In a 600 V, 60 A fused switch, this insulator carries the outgoing end of three fuses and their cable lugs. Datum: x from the box's load end, y from the middle pole, z from the earthed steel back wall.
- Poles at y -43, 0 and 43. Each has a copper strap, 5 mm thick and up to 18 mm wide, at x 130.5 to 171, underside at z 29.
- M5 screws on each strap: lug at x 137.5, with its 9.5 mm head behind the strap; strap at 147.5, from behind; fuse clip at 161, from the front.
- Lugs are 13 mm square and must not turn while a cable is tightened.
- No current joint may squeeze plastic.
- Removable 1.5 mm barriers at y ±21.5, x 131 to 177, lower edge at z 28. Each has a tongue at x 151 to 170.5, 6 mm deep, held by friction.
- M5 x 16 mounting screws at (142, 21.5) and (161, -21.5).
- Air gap 8 mm; 1,500 a year.

One moulding replaces three insulators and their spacers, which pays for a mould at 1,500 a year. It is compression moulded in BMC, a glass-filled polyester that insulates and stays rigid when warm.

The block is 45 x 114 mm with its deck at z 29. It is cored from behind to leave a 4.5 mm deck on walls and ribs, because a solid block would cure slowly. Its upright faces have 0.6 degrees of draft.

Each lug screw's head passes through a 10.5 mm hole and bears on the copper, so the current joint is metal on metal. Cheeks beside each lug leave 0.3 mm a side and rise 3 mm above the strap, which stops the lug turning.

The mounting screws are earthed, so their heads sit in wells about 13 mm below the deck. Two ribs between the poles hold the barriers in 1.8 mm slots. Below each slot a pocket, 1.5 mm wide at its mouth, tapers and pinches the tongue. The barriers pull out to reach the mounting screws.

The model, in FreeCAD:

```python
"""Load block."""

import math

import FreeCAD as App
import Part
from FreeCAD import Vector

SHEET = 1.5
HEAVY = 5
M5 = 5
M5_CLEAR = 5.5
PLAY = 0.3
PITCH = 43
POLES, WALLS = (-PITCH, 0, PITCH), (-PITCH / 2, PITCH / 2)
DRAFT = 0.6
FOOT = 12
DECK = 29
DECK_T = 4.5
BLOCK_X, BLOCK_HALF = (129, 174), 57
BARRIER, BARRIER_XS, BARRIER_Z = (46, 42), (131, 254), 28
TONGUE_X, TONGUE_L = (20, 39.5), 6
BLOCK_SCREWS = [(142, WALLS[1]), (161, WALLS[0])]
CLIP_XS = (161, 283)
STRAP_SCREW_XS = (147.5, 297.5)
LUG_X = 137.5
LUG = 13
STRAP_TOP = DECK + HEAVY


def panel(x0, x1, y0, y1, z, radius=0):
    """A rectangular wire at height z, with rounded corners if a radius is given."""
    if not radius:
        corners = [(x0, y0), (x1, y0), (x1, y1), (x0, y1), (x0, y0)]
        return Part.makePolygon([Vector(x, y, z) for x, y in corners])
    centres = [
        (x1 - radius, y1 - radius, 0),
        (x0 + radius, y1 - radius, 90),
        (x0 + radius, y0 + radius, 180),
        (x1 - radius, y0 + radius, 270),
    ]
    arcs = [Part.makeCircle(radius, Vector(x, y, z), Vector(0, 0, 1), a, a + 90) for x, y, a in centres]
    edges = []
    for arc, following in zip(arcs, arcs[1:] + arcs[:1]):
        edges += [arc, Part.makeLine(arc.Vertexes[-1].Point, following.Vertexes[0].Point)]
    return Part.Wire(edges)


def pad(x0, x1, y0, y1, z0, z1, radius=0, taper=DRAFT):
    """A block from z0 to z1 that narrows toward z1; with a negative taper it widens."""
    (x0, x1), (y0, y1) = sorted((x0, x1)), sorted((y0, y1))
    d = abs(z1 - z0) * math.tan(math.radians(taper))
    start = panel(x0, x1, y0, y1, z0, radius)
    end = panel(x0 + d, x1 - d, y0 + d, y1 - d, z1, radius - d if radius else 0)
    return Part.makeLoft([start, end], True, True)


def discs(d, points, z0, z1, taper=DRAFT):
    """Round pads of diameter d at z0, tapered toward z1."""
    height = abs(z1 - z0)
    end = d / 2 - height * math.tan(math.radians(taper))
    return [Part.makeCone(d / 2, end, height, Vector(x, y, z0), Vector(0, 0, z1 - z0)) for x, y in points]


def deck_cores(x0, x1, half, screws):
    top = DECK - DECK_T
    cores = pad(x0 + 3, x1 - 3, 4 - half, half - 4, 0, top)
    walls = [pad(x0, x1, y - 4, y + 4, 0, top, taper=-DRAFT) for y in WALLS]
    return cores.cut(walls + discs(17, screws, 0, top, -DRAFT))


def clip_deck(x0, x1, half, screws, barrier_x):
    """A deck for three fuse clips, cored from behind, with two slotted ribs; tapered pockets grip the barriers' tongues."""
    deck = pad(x0, x1, -half, half, 0, DECK, radius=2)
    ribs = [pad(x0 + 1, x1 - 1, y - 4, y + 4, DECK, STRAP_TOP + 2) for y in WALLS]
    deck = deck.multiFuse(ribs).removeSplitter()
    deck = deck.cut(deck_cores(x0, x1, half, screws))
    slots = [pad(x0 - 1, barrier_x + BARRIER[0] + 0.5, y - 0.9, y + 0.9, STRAP_TOP + 2, BARRIER_Z) for y in WALLS]
    deck = deck.cut(slots)
    tongues = [
        pad(barrier_x + TONGUE_X[0], barrier_x + TONGUE_X[1], y - SHEET / 2, y + SHEET / 2,
            BARRIER_Z, BARRIER_Z - TONGUE_L - 0.5)
        for y in WALLS
    ]
    return deck.cut(tongues)


def screw_wells(part, points, top):
    part = part.cut(discs(10.5 + (top - FOOT) * 0.02, points, top, FOOT))
    return part.cut(discs(M5 + 1, points, FOOT, 0))


def at_poles(x):
    return [(x, y) for y in POLES]


block = clip_deck(*BLOCK_X, BLOCK_HALF, BLOCK_SCREWS, BARRIER_XS[0])
cheeks = [
    pad(LUG_X - 6, LUG_X + 6, y + k * (LUG / 2 + PLAY), y + k * 12, DECK, STRAP_TOP + 3)
    for y in POLES for k in (-1, 1)
]
block = block.multiFuse(cheeks).removeSplitter()  # they keep the lugs from turning
block = screw_wells(block, BLOCK_SCREWS, STRAP_TOP + 2)
holes = discs(10.5, at_poles(LUG_X), DECK, DECK - DECK_T)
holes += discs(M5_CLEAR, at_poles(STRAP_SCREW_XS[0]) + at_poles(CLIP_XS[0]), DECK, DECK - DECK_T)
block = block.cut(holes)

result = block.removeSplitter()
Part.show(result)
```
